This cover hides the moving part of an office chair's column over its whole 120 mm stroke. With z measured up from the mechanism's underside, it hangs on a 42 mm collar that has a groove 40.8 mm in diameter from z −6.9 to −3.9 and a lead-in at its lower end, z −11; inside it the column's fixed 50 mm tube rises to z −45 when the seat is lowest. Below, it telescopes into a fixed cover of 63 mm mouth, whose rim is at z −145 with the seat highest, and into a 58.5 mm well whose floor is at z −153 with the seat lowest; it carries only its own weight and knocks, and 30,000 are made a year.

The two ends of the stroke fix the length. The cover must still reach below z −145 with the seat up, and stay above −153 with it down. Hung from z −4, a length of 146 mm ends at −150, which leaves 5 mm of overlap and 3 mm of clearance.

It is a polypropylene moulding with a 1.6 mm wall. The outside widens from 54 mm at the top to 57 mm at the foot, which is about 0.6 degrees of draft for the long core. It also keeps 0.75 mm a side in the well, and clears the 50 mm tube inside.

A lip of 41.2 mm bore at the top snaps over the 42 mm collar. It stretches by 0.4 mm a side, about 2%, which polypropylene takes. It then sits loosely in the groove, so no screw is needed.

The model, in CadQuery:

```python
"""Upper shroud. Hangs by a lip that snaps into the column socket's groove.

The origin is on the axis at the shroud's top, which hangs at the brief's z -4.
"""

import cadquery as cq

SHROUD_UP = (57, 54, 146)
SOCKET_STEPS = (42, 39, 36)

low, high, length = SHROUD_UP
lip = SOCKET_STEPS[0] / 2 - 0.4
inner = high / 2 - 1.6

shroud = (
    cq.Workplane("XZ")
    .polyline([
        (low / 2 - 1.6, -length),
        (low / 2, -length),
        (high / 2, 0),
        (lip + 0.5, 0),
        (lip, -0.9),
        (lip, -2.8),
        (lip + 1.5, -2.8),
        (lip + 2.5, -1.8),
        (inner, -1.8),
    ])
    .close()
    .revolve(360, (0, 0, 0), (0, 1, 0))
)

# Round the outer top rim and the corner under the lip
shroud = shroud.faces(">Z").edges(cq.selectors.RadiusNthSelector(-1)).fillet(2)
shroud = shroud.edges("%CIRCLE").filter(lambda e: abs(e.radius() - inner) < 0.01).fillet(0.6)

result = shroud
```
